The upper tray rack is a frame of 8 mm round steel rod. Its front and rear runs lie level, 446 mm apart from axis to axis. Near the middle of the machine they need something that holds them at that distance, at two places, 83 mm to either side of the centre.

Trays stand on wires that lie on top of the runs, so nothing may rise above the 8 mm rods. The weight goes into the runs, not into this piece. What it sees is a push or pull of up to 120 N, when someone grips the rack by both runs or a tray jams between them.

The rack is coated as a whole and stands in the rain. 1,000 a year.

The piece is a plain strut. Pulling is no problem, since 120 N on a 6 mm wire is 4 MPa. Pushing could buckle it, so that sets the thickness.

A 6 mm wire, 438 mm long and taken as hinged at both ends, buckles at π² x 210,000 x 63.6 / 438² = 690 N, more than five times the load. A 4 mm wire would buckle near 136 N, with almost no reserve. Six millimetres also stays below the top of the 8 mm runs when the axes are level.

The length is the clear gap between the two rods, 446 - 8 = 438 mm. The wire is sawn square from mild steel, drops between the runs and is welded at both ends. It needs no bend and no hole, and gets its coating with the rack.

The model, in build123d:

```python
"""Stay wire."""

from build123d import *

RACK_Y = (44, 490)
RACK_D = 8
WIRE_D = 6


def disc(d, at=(0, 0)):
    return Face(Wire.make_circle(d / 2, Plane((*at, 0))))


ADD = Mode.ADD


def pad(faces, z0, z1, mode=ADD, on=Plane.XY, draft=0):
    for face in faces if isinstance(faces, list) else [faces]:
        face = face if (face.normal_at().Z > 0) == (z1 > z0) else -face
        extrude(on.offset(z0) * face, amount=abs(z1 - z0), taper=draft, mode=mode)


STAY_L = RACK_Y[1] - RACK_Y[0] - RACK_D
d = WIRE_D
length = STAY_L

with BuildPart() as part:
    pad(disc(d), 0, length)

result = part.part
```
